This column carries the lift of a turning robot tower. Origin on the tower's axis, x right, y to the rear, heights above the bench, in mm.

- It stands on a turntable at 44 and is capped at 774. M5 screws enter both ends.
- Lift rail: 15 wide, 724 long, back at y = 100, centred on x = 0, M4 screws. It must lie straight.
- The arm puts 12.5 N m on the rail, up to 680 above the foot; the plate is 680 in front of the rail.
- The carriage passes out at the front through a 54 slot.
- A counterweight on 85 x 52 shoes runs the full height, centred on (7, 132.5).
- The lift belt, at x = -23.5, joins both over 26 mm pulleys with axes at y = 106, heights 66 and 771. Motor and idler are fitted from the left.
- Trim strips slide on beside the slot, centred on x = ±33.75 with their faces at y = 70. A third slides on at the rear, centred on x = -6 with its face at y = 174.
- Covers are held by M4 screws at y = 97: on the right at heights 183 and 618, on the left at 218 and 658.
- The right wall carries the controller on four M3 screws, 50 x 80 apart about y = 116, height 250. The arm's cable enters through this wall at y = 91, height 440; an M3 screw at y = 93.5, height 410, holds the cable's bracket inside.
- An M3 screw holds the limit switch on the front, at x = 21, height 759.
- A key must reach the carriage's belt clamp from behind: three screws at x = -31, heights 164, 176 and 188.
- Below 80, plate corners pass at radius 77.
- 200 a year.

Rail, counterweight and strips all need the same shape over 730 mm, so I put them into one extruded section of 6063-T6. It is sawn, milled where needed and anodised black.

A 6 mm web carries the rail in front and closes a chamber of 86 x 53 mm behind. That leaves the shoes 0.5 mm a side, and the closed chamber resists twisting, which the open front cannot. The walls and web alone give a second moment of about 1.3 million mm⁴. The arm tilts the top by 12,500 x 680 / (69,000 x 1,300,000) = 0.0001 rad, which lowers the plate by about 0.06 mm.

An extruded face is not straight enough for a rail. A raised land is therefore milled flat, and a 1 mm edge is left for the rail to lie against. Four 4.2 mm ports need only tapping for the M5 end screws.

Holes of 30 mm through wall and web admit the pulleys. At the foot the two front strips' ribs are cut away up to 80 mm, for the plate's corners.

The model, in CadQuery:

```python
"""Spine."""

import cadquery as cq

STEP_Z = 44
TOWER_Y = 70
TOWER_R = 174
TOWER_TOP = 774
BAND_H = 7
SLOT_W, STRIP_W, STRIP_H = 54, 13.5, 8
GATE_W, GATE_TOP = 74, 80  # the slot is wider at its foot, where it passes the corners of a plate in the nest
SPINE_LEFT, SPINE_RIGHT, SPINE_FRONT, SPINE_BACK, SPINE_WALL = -41, 55, 78.5, 163, 5
WEB_Y, WEB_T = 100, 6
PORTS = [(46, 83), (-45.5, 79), (-45.5, 150), (24, 163)]  # screw ports
RAIL_W = 15
RAIL_HOLES = [754 - 60 * k for k in range(12)]
SENSOR_X, SENSOR_Z = 21, 759
BELT_X, BELT_Y, DRIVE_Z, IDLER_Z, CLAMP_Z = -23.5, 106, 66, 771, 176  # lift belt
PULLEY_ROOM = (30, 26)  # across and deep
FEED_Y, FEED_Z, FEED_SIZE = 91, 440, (40, 16)  # the window where the arm's cable enters the spine
KEY_D = 7
THREAD_PITCH = {5: 0.8}
CLEARANCE = {3: 3.4}

HEIGHT = TOWER_TOP - STEP_Z
LEFT_INSIDE, RIGHT_INSIDE = SPINE_LEFT + SPINE_WALL, SPINE_RIGHT - SPINE_WALL
SERVO_HOLES = [(BELT_Y + y, DRIVE_Z + z) for y in (-15.5, 15.5) for z in (-15.5, 15.5)]
CONTROLLER_HOLES = [(116 + y, 250 + z) for y in (-25, 25) for z in (-40, 40)]


def block(x0, x1, y0, y1, z0, z1):
    return cq.Workplane("XY", origin=(x0, y0, z0)).box(x1 - x0, y1 - y0, z1 - z0, centered=False)


def holes_x(d, x0, x1, spots):
    """Cylinders along x at spots (y, z)."""
    return cq.Workplane("YZ", origin=(x0, 0, 0)).pushPoints(spots).circle(d / 2).extrude(x1 - x0)


def holes_y(d, y0, y1, spots):
    """Cylinders along y at spots (x, z)."""
    return cq.Workplane("XZ", origin=(0, y1, 0)).pushPoints(spots).circle(d / 2).extrude(y1 - y0)


def holes_z(d, z0, z1, spots):
    """Cylinders along z at spots (x, y)."""
    return cq.Workplane("XY", origin=(0, 0, z0)).pushPoints(spots).circle(d / 2).extrude(z1 - z0)


def tee():
    """The rib that a strip slides over."""
    half = [(4, 2.3), (4, 5.3), (2, 5.3), (2, STRIP_H + 3)]
    corners = half + [(-x, y) for x, y in half[::-1]]
    return cq.Workplane("XY", origin=(0, 0, STEP_Z)).polyline(corners).close().extrude(HEIGHT)


lip = (SLOT_W + STRIP_W) / 2 - 2
channel = (
    cq.Workplane("XY", origin=(0, 0, STEP_Z))
    .polyline([
        (-lip, TOWER_Y), (lip, TOWER_Y), (lip, 82), (RIGHT_INSIDE, 82),
        (RIGHT_INSIDE, WEB_Y), (LEFT_INSIDE, WEB_Y), (LEFT_INSIDE, 82), (-lip, 82),
    ])
    .close()
    .extrude(HEIGHT)
    .edges("|Z and <X")
    .fillet(0.5)
)
chamber = (
    block(LEFT_INSIDE, RIGHT_INSIDE, WEB_Y + WEB_T, SPINE_BACK - 4, STEP_Z, TOWER_TOP)
    .edges("|Z")
    .fillet(1.5)
)

spine = (
    block(SPINE_LEFT, SPINE_RIGHT, SPINE_FRONT, SPINE_BACK, STEP_Z, TOWER_TOP)
    .edges("|Z and >X and <Y").fillet(2)
    .edges("|Z and >X and >Y").fillet(8)
    .edges("|Z and <X and >Y").fillet(5)
    .cut(channel)
)
for s in (-1, 1):
    spine = spine.union(tee().translate((s * (SLOT_W + STRIP_W) / 2, TOWER_Y, 0)))
spine = spine.union(tee().rotate((0, 0, 0), (0, 0, 1), 180).translate((-6, TOWER_R, 0)))

# land for the rail's seat
spine = spine.union(block(-2 - (RAIL_W + 2) / 2, -2 + (RAIL_W + 2) / 2, WEB_Y - 1, WEB_Y + 1, STEP_Z, TOWER_TOP))

spine = spine.union(holes_z(2 * 4.7, STEP_Z, TOWER_TOP, PORTS))
for x, y in PORTS:
    if x < 0:
        spine = spine.union(block(SPINE_LEFT - 4, SPINE_LEFT + 2, y - 0.5, y + 2.5, STEP_Z, TOWER_TOP))
spine = spine.cut(chamber).cut(holes_z(2 * 2.1, STEP_Z, TOWER_TOP, PORTS))

# the rail lies against what is left of the land
spine = spine.cut(block(-RAIL_W / 2, RAIL_W, WEB_Y - 2, WEB_Y, STEP_Z, TOWER_TOP))
spine = spine.cut(block(-GATE_W / 2 - 2, GATE_W / 2 + 2, TOWER_Y, SPINE_FRONT - 2, STEP_Z, GATE_TOP))

# rooms for the pulleys, through wall and web
spine = spine.cut(
    holes_x(PULLEY_ROOM[0], SPINE_LEFT, SPINE_LEFT + PULLEY_ROOM[1], [(BELT_Y, DRIVE_Z), (BELT_Y, IDLER_Z)])
)

# lift motor screws, and ways in for those screws
spine = spine.cut(holes_x(CLEARANCE[3], SPINE_LEFT, LEFT_INSIDE, SERVO_HOLES))
spine = spine.cut(holes_x(7, RIGHT_INSIDE, SPINE_RIGHT, SERVO_HOLES))

# cable window
spine = spine.cut(
    cq.Workplane("YZ", origin=(RIGHT_INSIDE, FEED_Y, FEED_Z)).slot2D(*FEED_SIZE, 90).extrude(SPINE_WALL)
)

# bracket screw, and way in for that screw
bracket = [(FEED_Y + 2.5, FEED_Z - 30)]
spine = spine.cut(holes_x(3, RIGHT_INSIDE, SPINE_RIGHT, bracket))
spine = spine.cut(holes_x(KEY_D, SPINE_LEFT - SPINE_WALL, RIGHT_INSIDE, bracket))

# a key closes the belt's clamp from behind
spine = spine.cut(holes_y(KEY_D, WEB_Y, SPINE_BACK, [(BELT_X - 7.5, CLAMP_Z + z) for z in (-12, 0, 12)]))

# idler plate, controller and cover screws
spine = spine.cut(holes_x(4, SPINE_LEFT, LEFT_INSIDE, [(BELT_Y + y, IDLER_Z - 24) for y in (-11, 11)]))
spine = spine.cut(holes_x(3, RIGHT_INSIDE, SPINE_RIGHT, CONTROLLER_HOLES))
spine = spine.cut(holes_x(4, RIGHT_INSIDE, SPINE_RIGHT, [(97, 183), (97, 618)]))
spine = spine.cut(holes_x(4, SPINE_LEFT, LEFT_INSIDE, [(97, 218), (97, 658)]))

# rail and sensor screws
spine = spine.cut(holes_y(4, WEB_Y, WEB_Y + WEB_T, [(0, z) for z in RAIL_HOLES[:9:2] + RAIL_HOLES[-1:]]))
spine = spine.cut(holes_y(3, WEB_Y, WEB_Y + WEB_T, [(SENSOR_X, SENSOR_Z)]))

# spine screws at the foot, cap screws at the top
spine_tap = 20 - 8.5 + 2 * THREAD_PITCH[5]
cap_tap = 20 - (BAND_H + 3) + 2 * THREAD_PITCH[5]
spine = spine.cut(holes_z(5, STEP_Z, STEP_Z + spine_tap, PORTS))
spine = spine.cut(holes_z(5, TOWER_TOP - cap_tap, TOWER_TOP, PORTS))

result = spine
```
